Root half of a quadcopter arm's fold joint. Datum: x outward along the arm from the end of the skin's stub, y toward the hinge, z along its pin; mm.

- Stub: 32 outside, 28 bore, behind x = 0. Frame socket: 27.1 bore, x = -78 to -100, with a 14 lead hole; on a 19 circle, a 3 mm dowel on the +y side and M2.5 screws at 60, 180 and 300° from it.
- Arm sleeve: 32 diameter, butts at x = 8. Its 20° conical pilot has radius 13.6 there and is 1.4 long.
- Hinge: at (13.5, 21.5); one ear takes a bush 7 outside and the other the pin's own 7 mm collar, and they change places with the hand; tongue 11 over its bushes. The arm folds 142° to a stop.
- Latch: links along y = -21, 8 wide, inner faces at z = ±4.2. A cam of radius 4.8 at (-3.7, -21.5) pulls 1,100 N outward on a glued shim, 8 x 3 x 0.5, hooked 30°.
- Rotor: 75 N at x = 335, along z or 15° off it.
- Leads run through. One shape for both hands; 600 a year.

At the frame socket's mouth the rotor's 75 N makes 31 N m. A spigot of 27 mm with a 24 mm bore has a section modulus of 726 mm³, so it sees 43 MPa and leaves room for the leads. It runs back 100 mm to a 4 mm end wall, where the screws and dowel hold it.

The joint's face has lands only between y = 0 and 8, above and below the bore; the rest is relieved by 0.3 mm. The arm therefore seats at two known places. A cone in the bore centres the sleeve. The ears leave an 11.1 mm gap with a 45° lead-in, and a step in the web behind them is the folded stop.

The horn takes the latch's whole pull. Its throat has a radius of 3.6 mm, and the peak stress is estimated at 305 MPa, still to be tested. This calls for 7075-T6. Spigot, bore and face are turned; ears, lands and horn are milled.

The part in CadQuery (millimetres):

```python
"""Fold root."""

from math import cos, dist, hypot, radians, sin, tan
import cadquery as cq

STUB_D = 32
SPIGOT_D, SPIGOT_L, JOINT_BORE = 27, 100, 24  # it passes the stub, and is bonded and screwed in the frame socket
SPIGOT_END_T, SPIGOT_END_BORE, ROOT_SCREW_D, ROOT_CIRCLE = 4, 14, 2.5, 19
ROOT_DOWEL, *ROOT_SCREWS = [(ROOT_CIRCLE / 2 * cos(radians(a)), ROOT_CIRCLE / 2 * sin(radians(a))) for a in (0, 60, 180, 300)]
SPLIT = 8
FOLD_PILOT_R, FOLD_PILOT_L, FOLD_PILOT_ANGLE, FOLD_PILOT_PLAY, LAND_YS = 13.6, 1.4, 20, 0.05, (0, 8)
HINGE = (13.5, 21.5)
BUSH_FLANGE = (10, 0.5)
EAR_R = 5
EAR_W = 21.2
EAR_BORE = 7
EAR_LEAD_IN = 0.8
TONGUE_W = 10
EAR_GAP = TONGUE_W + 2 * BUSH_FLANGE[1] + 0.1
WEB_X = SPLIT - 0.3
STOP_X = 3.5
STOP_STEP_Y = 17.7
LAND_RELIEFS = [(-STUB_D / 2 - 0.2, LAND_YS[0]), (LAND_YS[1], HINGE[1] - EAR_R)]
LUG_FILLET = 3.2
LATCH_LINE = -21
LATCH_W = 8
LATCH_PLAY = 0.04
CAM_PIN_X = -5.3
CAM_R = 4.8
CAM_THROW = 1.7
SEAT_ANGLE, PAST_CENTRE = 30, 12  # the seat is hooked by more than the angle of friction; shut, the cam stands past its dead centre
CAM = (CAM_PIN_X + CAM_THROW * cos(radians(SEAT_ANGLE - PAST_CENTRE)), LATCH_LINE - CAM_THROW * sin(radians(SEAT_ANGLE - PAST_CENTRE)))
SHIM_T = 0.5
HOOK_R = 3.6  # the throat of the horn, which carries the latch's whole pull
SHIM_R = CAM_R - LATCH_PLAY  # the links' pull takes up the play of their two pivots
LINK_W = 8
LEDGE_Y = LATCH_LINE + LINK_W / 2
LEDGE_W = 14
HORN_Y = -25.5
HORN_END = 11
pilot_at = lambda depth, play=0: (FOLD_PILOT_R + play - depth * tan(radians(FOLD_PILOT_ANGLE)), SPLIT - depth)
ROOT_IN = [(SPIGOT_END_BORE / 2, -SPIGOT_L, 0.4), (SPIGOT_END_BORE / 2, SPIGOT_END_T - SPIGOT_L), (JOINT_BORE / 2, SPIGOT_END_T - SPIGOT_L),
           (JOINT_BORE / 2, SPLIT - FOLD_PILOT_L - 0.2, 0.4), pilot_at(FOLD_PILOT_L + 0.2, FOLD_PILOT_PLAY), (*pilot_at(0, FOLD_PILOT_PLAY), 0.2)]
ROOT_SPIGOT = [(SPIGOT_D / 2, -SPIGOT_L, 0.6), (SPIGOT_D / 2, 0)]


def plane_x(x):
    """Sketch plane at x: u is y, v is z, and it looks toward +x."""
    return cq.Workplane("YZ", origin=(x, 0, 0))


def chamfered(points):
    """An outline in which each (radius, z, chamfer) is replaced by the two ends of its chamfer."""
    out = []
    for before, point, after in zip([points[-1], *points], points, [*points[1:], points[0]]):
        toward = lambda other: tuple(a + (b - a) * point[2] / dist(point[:2], other[:2]) for a, b in zip(point[:2], other))
        out += [toward(before), toward(after)] if len(point) > 2 else [point]
    return out


def turned(outside):
    """A solid piece turned about X, from the (radius, x) points of its outside."""
    outline = chamfered([*outside, (0, outside[-1][1]), (0, outside[0][1])])
    return cq.Workplane("XY").polyline([(x, r) for r, x in outline]).close().revolve(360, (0, 0, 0), (1, 0, 0))


def bore(inside):
    """What a through bore takes away, with the chamfers at its mouths."""
    rim = lambda point: (point[0] + 1, point[1])
    return turned(chamfered([rim(inside[0]), *inside, rim(inside[-1])])[1:-1])


def round_hollows(body, radius, at_radius):
    """Fillets the corners of a lugged ring that lie on the ring."""
    on_ring = lambda e: abs(hypot(e.Center().y, e.Center().z) - at_radius) < 1e-3 and abs(e.Center().z) > 1e-3
    return body.edges("|X").filter(on_ring).fillet(radius)


hinge_x, hinge_y = HINGE
tilt = radians(SEAT_ANGLE)
seat = (CAM[0] + (SHIM_R + SHIM_T) * cos(tilt), CAM[1] - (SHIM_R + SHIM_T) * sin(tilt))
seat_x = lambda y: seat[0] + (y - seat[1]) * tan(tilt)

flange = (
    plane_x(0).circle(STUB_D / 2).extrude(SPLIT)
    .union(plane_x(0).box(hinge_y + EAR_R, EAR_W, SPLIT, centered=(False, True, False)))
    .union(plane_x(0).center(HORN_Y, 0).box(-HORN_Y, LEDGE_W, SPLIT, centered=(False, True, False)))
)
root = round_hollows(flange, LUG_FILLET, STUB_D / 2).union(turned(ROOT_SPIGOT))

ears = (
    cq.Workplane("XY")
    .moveTo(SPLIT, hinge_y - EAR_R)
    .lineTo(hinge_x, hinge_y - EAR_R)
    .threePointArc((hinge_x + EAR_R, hinge_y), (hinge_x, hinge_y + EAR_R))
    .lineTo(SPLIT, hinge_y + EAR_R)
    .close()
    .extrude(EAR_W / 2, both=True)
)
root = root.union(ears)
root = root.cut(cq.Workplane("XY", origin=(WEB_X, STUB_D / 4, 0)).box(20, 20, EAR_GAP, centered=(False, False, True)))
root = root.cut(
    plane_x(hinge_x + EAR_R - EAR_LEAD_IN).center(hinge_y, 0).rect(4 * EAR_R, EAR_GAP).extrude(EAR_LEAD_IN, taper=-45)
)
for start, end in LAND_RELIEFS:
    root = root.cut(
        cq.Workplane("XY", origin=(WEB_X, start, 0)).box(SPLIT - WEB_X, end - start, 2 * STUB_D, centered=(False, False, True))
    )
root = root.cut(
    plane_x(STOP_X).center(STOP_STEP_Y, 0).box(20, EAR_GAP, SPLIT, centered=(False, True, False)).edges("|X").fillet(2.1)
)

for side in (-1, 1):
    # the links lie on these ledges
    root = root.cut(cq.Workplane("XY", origin=(SPLIT / 2, LEDGE_Y - 10, side * (LATCH_W / 2 + 5))).box(20, 20, 10))
root = root.union(
    cq.Workplane("XY", origin=(SPLIT, HORN_Y, 0)).box(HORN_END - SPLIT, LEDGE_Y - HORN_Y, LATCH_W, centered=(False, False, True))
)
hook = (
    cq.Workplane("XY")
    .polyline([(-10, LEDGE_Y), (-10, -30), (seat_x(-30), -30), (seat_x(LEDGE_Y), LEDGE_Y)])
    .close()
    .extrude(LATCH_W, both=True)
    .edges("|Z").edges(">X").fillet(HOOK_R)
)
root = root.cut(hook).cut(bore(ROOT_IN))

# alike in both ears, so that the root serves both hands
root = root.cut(cq.Workplane("XY").center(*HINGE).circle(EAR_BORE / 2).extrude(EAR_W, both=True))
root = root.cut(plane_x(-SPIGOT_L).pushPoints(ROOT_SCREWS).circle(ROOT_SCREW_D / 2 + 0.2).extrude(SPIGOT_END_T + 1))
root = root.cut(plane_x(-SPIGOT_L).pushPoints([ROOT_DOWEL]).circle(1.51).extrude(SPIGOT_END_T + 1))

result = root
```
